Roof for the scan slot in two corners of the robot; 600 a year. Its lower face is at z = 221 above the floor. x and y run from the robot's middle.

The corner's outer wall, 2 mm thick, stands above it with its lower edge at z = 223 and outer faces at x = 652 and y = 432, meeting in a 55 mm radius. Its ends turn in toward the hatches, straight from (652, 252) toward (621, 229) and from (422, 432) to (391, 407). The slot's back walls lie at x = 570 as far as y = 300 and at y = 360 as far as x = 450, and the corner between them is open; the sheet stays 1 mm outside those lines where it meets the hatches. The chassis offers M5 threads at z = 210: in the face x = 466 at y = 275 and 301, and in the face y = 230 at x = 525. Below z = 201 those faces are taken.

A scanner with a 100 mm hood is lowered through from above on the axis (586, 366). From the slot, a hex key must reach six screws behind it, on the 45° line toward the robot's middle: 72 mm back and 29 either side, 105 back, 74 back and 17 either side, and 94 back. A stop button's housing stands on top, with M4 threads at x = 449, y = 388 and 416.

This is flat work with two fixings at right angles, so I use 2 mm S355 sheet, laser-cut with two flanges bent down. It is welded to the corner wall and powder coated with it.

The flanges end at z = 202, above the taken part of the chassis faces. Their 6.6 mm holes give the M5 screws 0.8 mm a side to settle the welded corner.

The scanner's opening is 106 mm, which leaves 3 mm round the hood as it comes down. Six 7 mm holes let the key through, so the scanner can be levelled without removing the corner. Two 4.5 mm holes take the stop button's screws.

The sheet's edge keeps 0.6 mm inside the wall's inner face. Only two tabs, 12 mm wide, reach under the wall and are welded there, so the visible seam stays even and little heat goes into the thin sheet.

The part in CadQuery (millimetres):

```python
"""Scanner shelf."""

import cadquery as cq

COVER_X, COVER_Y, COVER_R = 652, 432, 55
HATCH_X, HATCH_Y = 621, 407
CORNER_END_X, CORNER_END_Y = 422, 252  # where a corner cover turns in toward the hatches
HATCH_END_X, HATCH_END_Y = 391, 229
SKIN, SEAM = 2, 1
SLOT_TOP = 221
SLOT_X, SLOT_Y = 570, 360  # back walls of the scan slot
LID_GAP, LID_TAB, LID_TAB_X, LID_TAB_Y = 0.6, 12, 495, 320  # the seam round the corner covers' lids, and the tabs that bridge it
STOP_X = 449
STOP_BOX_Y = 402
SCANNER_X = 586
SCANNER_Y = 366
SCANNER_D = 100
PLATE = 8
COVER_HOLE = 6.6
BAY_Y = 222
RAIL_X = 478
RAIL_W = 40
FLANGE_Y, FLANGE_X, FLANGE_H, FLANGE_SCREW_Y, FLANGE_SCREW_X, FLANGE_SCREW_UP = (262, 314), (495, 555), 19, (275, 301), 525, 11
JACKS, PULLS = ((-72, -29), (-72, 29), (-105, 0)), ((-74, -17), (-74, 17), (-94, 0))  # from the scanner's axis: three set screws level it, three screws lock it
SIDE_Y = BAY_Y + PLATE  # outer face of a side plate
FRAME_X = RAIL_X - RAIL_W / 2 + PLATE  # outer face of an end frame
CLEAR = {3: 3.4, 4: 4.5, 5: 5.5, 6: 6.6, 8: 9, 10: 11, 12: 13.5}

face = SLOT_TOP  # the face that looks into the slot
back, bend = face + SKIN, 2 * SKIN


def inside_the_wall():
    """What a corner cover encloses, less the seam."""
    return (
        cq.Workplane("XY", origin=(0, 0, face))
        .polyline([
            (2 * HATCH_X - COVER_X, 2 * HATCH_END_Y - CORNER_END_Y),
            (COVER_X, CORNER_END_Y),
            (COVER_X, COVER_Y),
            (CORNER_END_X, COVER_Y),
            (2 * HATCH_END_X - CORNER_END_X, 2 * HATCH_Y - COVER_Y),
            (0, 0),
        ])
        .close()
        .offset2D(-SKIN - LID_GAP, "intersection")
        .extrude(SKIN)
        .edges("|Z and ((>X or >Y) exc (>X and >Y))")
        .fillet(4 - LID_GAP)
        .edges("|Z and >X and >Y")
        .fillet(COVER_R - SKIN - LID_GAP)
    )


def flange(workplane, root, length):
    """A flange bent down from the plate, its outer face at root."""
    tip = face - FLANGE_H
    return (
        workplane.moveTo(root, tip)
        .lineTo(root, back - bend)
        .tangentArcPoint((root + bend, back), relative=False)
        .lineTo(root + bend + 4, back)
        .lineTo(root + bend + 4, face)
        .lineTo(root + bend, face)
        .tangentArcPoint((root + SKIN, back - bend), relative=False)
        .lineTo(root + SKIN, tip)
        .close()
        .extrude(length)
    )


plate = (
    cq.Workplane("XY", origin=(0, 0, face))
    .polyline([
        (HATCH_X, HATCH_END_Y),
        (COVER_X, CORNER_END_Y),
        (COVER_X, COVER_Y),
        (CORNER_END_X, COVER_Y),
        (HATCH_END_X, HATCH_Y),
        (HATCH_END_X, SLOT_Y + SEAM),
        (FRAME_X + bend, SLOT_Y + SEAM),
        (FRAME_X + bend, FLANGE_Y[0]),
        (FRAME_X + 14, FLANGE_Y[0]),
        (FRAME_X + 14, SIDE_Y + bend),
        (SLOT_X + SEAM, SIDE_Y + bend),
        (SLOT_X + SEAM, HATCH_END_Y),
    ])
    .close()
    .extrude(SKIN)
    .intersect(inside_the_wall())
)

# the tabs lie under the wall's lower edge, and are welded there
sheet = cq.Workplane("XY", origin=(0, 0, face))
plate = plate.union(sheet.center(LID_TAB_X, COVER_Y - SKIN).rect(LID_TAB, 2 * SKIN).extrude(SKIN))
plate = plate.union(sheet.center(COVER_X - SKIN, LID_TAB_Y).rect(2 * SKIN, LID_TAB).extrude(SKIN))

scanner = cq.Workplane("XY", origin=(SCANNER_X, SCANNER_Y, face)).transformed(rotate=(0, 0, 45))
plate = plate.cut(scanner.circle((SCANNER_D + 6) / 2).extrude(SKIN))
plate = plate.cut(scanner.pushPoints(JACKS + PULLS).circle(7 / 2).extrude(SKIN))  # a hex key levels the scanner from the slot
plate = plate.cut(
    cq.Workplane("XY", origin=(0, 0, face))
    .pushPoints([(STOP_X, STOP_BOX_Y + y) for y in (-14, 14)])
    .circle(CLEAR[4] / 2)
    .extrude(SKIN)
)

plate = plate.union(flange(cq.Workplane("XZ", origin=(0, FLANGE_Y[0], 0)), FRAME_X, FLANGE_Y[0] - FLANGE_Y[1]))
plate = plate.union(flange(cq.Workplane("YZ", origin=(FLANGE_X[0], 0, 0)), SIDE_Y, FLANGE_X[1] - FLANGE_X[0]))
plate = plate.cut(
    cq.Workplane("YZ", origin=(FRAME_X, 0, 0))
    .pushPoints([(y, face - FLANGE_SCREW_UP) for y in FLANGE_SCREW_Y])
    .circle(COVER_HOLE / 2)
    .extrude(SKIN)
)
plate = plate.cut(
    cq.Workplane("XZ", origin=(0, SIDE_Y, 0))
    .pushPoints([(FLANGE_SCREW_X, face - FLANGE_SCREW_UP)])
    .circle(COVER_HOLE / 2)
    .extrude(-SKIN)
)

result = plate
```
